- A coloured trim piece for the top of a toy robot's foot, in front of the ankle.
- Datum: X across from the foot's centre plane, Y aft from the ankle, Z up from the floor.
- It lies on the foot's skin, supplied as a surface: about 42 mm high at Y = −27, falling to about 39 mm at Y = −37. The skin is 1.3 mm thick.
- The foot is two half shells joined at X = 0 and must still open for repair. The joint has 2.6 mm upright holes at Y = −27 and Y = −37.
- The shin swings close over the foot: nothing may stand behind Y = −21.5.
- Loads are only knocks and fingernails. 400,000 a year, two per toy.

With no load to carry, the cap can be a plain skin that follows the foot. It is 1.0 mm thick, moulded in coloured ABS, with 0.05 mm left under it for cement. So thin a piece looks like part of the foot and gives a fingernail little edge to catch.

It starts at Y = −22, just clear of the shin's swing, and runs to a blunt point near Y = −46. It is widest, about 30 mm, near Y = −37.

Two 2.5 mm pegs drop into the holes in the joint, about as deep as the foot's wall. They fix place and direction, so the cap can't be cemented on askew. In one piece, cemented to one half of the foot only, it would not let the other be drawn off sideways. The cap curves down over both halves: at its widest, its edge lies about 4.5 mm lower than the foot's crown at the joint, which would have to pass under it. So the cap is split along X = 0, with 0.05 mm taken off each cut face, and each piece is cemented to its own half of the foot. Each keeps one half of both pegs and comes away with its shell; that makes four pieces per toy, 800,000 a year. The two pieces of a cap are mirror images, 400,000 of each; the program builds the one on the +X side.

The pieces are cemented on with the foot closed, so that the two halves of each peg fill their hole together. The cement stays 3 mm clear of X = 0, or it could run into the joint and bond the shells.

The toe cap bridges the same joint and curves back over both shells. Its designer is asked for the same split, with 0.05 mm off each cut face; without it the foot stays shut.

Pegs, edges and cut faces all point up and down, so the mould parts along the cap's own curved underside and needs no slide.

The part in FreeCAD (millimetres):

```python
"""Instep cap, the piece on the +X half of the foot. The other piece is its mirror image about X = 0."""

import math
import FreeCAD as App
import Part
from FreeCAD import Vector

DRAFT, SKIN_DRAFT = 1.0, 1.5
CEMENT = 0.05  # gap under a cemented trim piece
PEG_D = 2.5
FOOT_FROM = 4.5
FOOT_CENTRE, FOOT_REACH, FOOT_HEIGHT = (-9, FOOT_FROM), (43, 38.5, 50, 38.5), 27.5
FOOT_CORNERS, FOOT_FULL = (3, 2.55, 2.55, 3), (3.1, 2.7, 2.15, 2.7)
INSTEP_OUTLINE, INSTEP_PEGS = [(0, -46.3, 0.8), (7.8, -42.8, 40), (15.3, -37.3, 0.8), (13, -22, 3)], (-27, -37)
CAP_T = 1.0
CAP_CUT = 0.05  # taken off each piece where the cap is split over the foot's joint


def shape(corners, z, grow=0):
    """A wire at z round convex corners (x, y, radius), counterclockwise, grown all round by so much."""
    points = [Vector(x, y, z) for x, y, _ in corners]
    bends = []
    for k, corner in enumerate(corners):
        into = (points[k] - points[k - 1]).normalize()
        out = (points[(k + 1) % len(points)] - points[k]).normalize()
        spread = 1 + into.dot(out)
        at = points[k] + (into + out).cross(Vector(0, 0, grow)) * (1 / spread)
        radius = corner[2] + grow
        reach = radius * into.cross(out).Length / spread
        inward = (out - into).normalize()
        middle = at + inward * (radius / math.sqrt(spread / 2) - radius)
        bends.append((at - into * reach, middle, at + out * reach))
    edges = []
    for k, (start, middle, end) in enumerate(bends):
        edges.append(Part.Arc(start, middle, end).toShape())
        edges.append(Part.LineSegment(end, bends[(k + 1) % len(bends)][0]).toShape())
    return Part.Wire(edges)


def twin(corners):
    """The corners of an outline that is symmetric about X = 0, from those of its right half."""
    return corners + [(-x, y, radius) for x, y, radius in reversed(corners) if x]


def slab(corners, z0, z1, draft=DRAFT):
    """An outline drawn from z0 to z1; it narrows on the way by the draft."""
    narrowing = abs(z1 - z0) * math.tan(math.radians(draft))
    return Part.makeLoft([shape(corners, z0), shape(corners, z1, -narrowing)], True, True)


def form_point(turn, rise):
    """The point of the foot's skin at an angle round its rim and an angle up from the parting plane."""
    c, s = math.cos(turn), math.sin(turn)
    across, along = (0 if c >= 0 else 2), (1 if s >= 0 else 3)
    n = FOOT_CORNERS[{(0, 1): 0, (2, 1): 1, (2, 3): 2, (0, 3): 3}[across, along]]
    m = FOOT_FULL[across] * c * c + FOOT_FULL[along] * s * s
    rim = (abs(c) ** n + abs(s) ** n) ** (-1 / n)
    x, y = rim * c * FOOT_REACH[across], rim * s * FOOT_REACH[along]
    ray = (abs(math.cos(rise)) ** m + abs(math.sin(rise)) ** m) ** (-1 / m)
    z = ray * math.sin(rise) * FOOT_HEIGHT
    r = ray * math.cos(rise) * (1 - math.tan(math.radians(SKIN_DRAFT)) * z / math.hypot(x, y))
    return Vector(FOOT_CENTRE[0] + r * x, FOOT_CENTRE[1] + r * y, z)


def even_steps(curve, start, end, count):
    """count + 1 values from start to end that lie evenly along a curve."""
    fine = [start + (end - start) * k / 120 for k in range(121)]
    points = [curve(t) for t in fine]
    run = [0.0]
    for a, b in zip(points, points[1:]):
        run.append(run[-1] + (b - a).Length)
    values = []
    for k in range(count + 1):
        s = run[-1] * k / count
        i = next((j for j, length in enumerate(run) if length > s), 120)
        values.append(fine[i - 1] + (fine[i] - fine[i - 1]) * (s - run[i - 1]) / (run[i] - run[i - 1]))
    return values


def form_net(around=44, rings=14, step=0.001):
    """Rings of points and normals on the foot's skin, from its rim to its crown."""
    net = []
    for turn in even_steps(lambda t: form_point(t, 0), math.pi / 2, 2.5 * math.pi, around)[:-1]:
        column = []
        for r in even_steps(lambda rise: form_point(turn, rise), 0, math.radians(87), rings):
            point = form_point(turn, r)
            sideways = form_point(turn + step, r) - form_point(turn - step, r)
            upward = form_point(turn, r + step) - point
            column.append((point, sideways.cross(upward).normalize()))
        net.append(column)
    return list(zip(*net))


def dome(inset=0):
    """The solid under the foot's skin, set in (or out, if negative) along its normals."""
    net = form_net()
    rings = [[p - normal * inset for p, normal in ring] for ring in net]
    rings[0] = [p - Vector(normal.x, normal.y, 0).normalize() * inset for p, normal in net[0]]
    rings[-1] = [Vector(p.x, p.y, FOOT_HEIGHT - inset) for p in rings[-1]]
    wires = []
    for ring in rings:
        curve = Part.BSplineCurve()
        curve.interpolate(Points=ring, PeriodicFlag=True, Parameters=[float(k) for k in range(len(ring) + 1)])
        wires.append(Part.Wire([curve.toShape()]))
    return Part.makeLoft(wires, True, False, False, 8)


# the foot's x, y and z run along Y, Z and X
SIDE = App.Placement(Vector(0, 0, 0), App.Rotation(Vector(1, 1, 1), 120)).toMatrix()

# split, pegs and all, so that each piece comes away with its own shell; the -X side is cut away
block = slab(twin(INSTEP_OUTLINE), 28, 50)
block = block.cut(Part.makeBox(20 + CAP_CUT, 30, 22, Vector(-20, -50, 28)))

foot = dome(-CEMENT).transformed(SIDE)
for y in INSTEP_PEGS:
    z = 40.5 + 0.25 * (y - INSTEP_PEGS[0])
    foot = foot.cut(Part.makeCylinder(PEG_D / 2, 50 - z, Vector(0, y, z)))

cap = block.common(dome(-CEMENT - CAP_T).transformed(SIDE)).cut(foot)

result = cap.removeSplitter()
Part.show(result)
```
